Two batteries of 76 × 185 × 72 mm, 2.15 kg each, lie side by side under a drone and need a floor. It is screwed up against four feet, whose M3 threads lie 83 mm to either side of the middle and, measured rearward from the foremost pair, at 0, 22, 131 and 153 mm. The packs reach from -25 to 160 mm and slide in from the rear. Two hook-and-loop straps 20 mm wide must pass round both packs together and under the floor. A hard landing presses down with about 430 N. It hangs in the open, in rain and grit, and is the lowest part of the aircraft when the legs are folded. 100 a year.

Flat sheet is enough here, because the packs themselves are stiff and spread their weight. The tray is laser-cut from 1.5 mm 6061 and anodised, with no bends, so the packs slide in over a plain surface.

Taken as a plate resting on the two rows of feet, 166 mm apart, it bends with 430 N × 166 mm / 8 = 8.9 N m. Over its width of 173 mm that gives 137 MPa, half of the yield at 276.

It is 174 mm wide and runs from -11 to 162 mm. The packs overhang it by 14 mm in front, which saves a little sheet. Eight 3.4 mm holes take the screws.

Four slots of 24.6 × 2.2 mm lie along the packs' flanks, at 53 and 97 mm, so each strap goes straight down the sides and under the sheet. The corners are rounded to 4 mm.

The packs are lithium cells in thin shrink film, which slides over the rear edge and the slots and bears on the front edge, and the straps pull round the slots. Edges left sharp by the laser could cut both. Before anodising, all edges, those of the slots too, are therefore deburred and rounded to 0.3 mm on both faces.

The model, in CadQuery:

```python
"""Tray. y runs to the rear, from 31 mm behind the foremost pair of threads; z = 0 is the underside."""

import cadquery as cq

CLEAR = {2: 2.4, 2.5: 2.9, 3: 3.4, 4: 4.5, 5: 5.5}
T = 2
TRAY_T = 1.5
EDGE_R = 0.3  # all edges, on both faces: they touch the packs' thin film and the straps
SLOT_PLAY = 0.2
SLOT_END = 1.8
DECK_R = 4
HANGER_X = 83
HANGER_LEAN = 31
HANGER_Y = (-51, 80)
HANGER_SCREW = 11
TRAY_X, TRAY_Y = 87, (-42, 131)
PACK, PACK_STRAPS, PACK_STRAP_W = (76, 185, 72), (22, 66), 20  # 7S 16 Ah packs
SIDES = (1, -1)


def four(x, y, about=(0, 0)):
    return [(about[0] + i * x, about[1] + j * y) for i in SIDES for j in SIDES]


HANGER_TOPS = [p for y in HANGER_Y for p in four(HANGER_X, HANGER_SCREW, (0, y))]
HANGER_FEET = [(x, y + HANGER_LEAN) for x, y in HANGER_TOPS]

tray = (
    cq.Workplane("XY")
    .center(0, sum(TRAY_Y) / 2)
    .rect(2 * TRAY_X, TRAY_Y[1] - TRAY_Y[0])
    .extrude(TRAY_T)
    .edges("|Z")
    .fillet(DECK_R)
    .faces(">Z")
    .workplane(origin=(0, 0, 0))
    .pushPoints(HANGER_FEET)
    .hole(CLEAR[3])
    .faces(">Z")
    .workplane(origin=(0, 0, 0))
    .pushPoints([(side * (PACK[0] + 0.5), y) for side in SIDES for y in PACK_STRAPS])
    .slot2D(PACK_STRAP_W + 1 + 2 * SLOT_END, T + SLOT_PLAY, 90)
    .cutThruAll()
    .faces("|Z")  # underside, top
    .edges()
    .fillet(EDGE_R)
)

result = tray
```
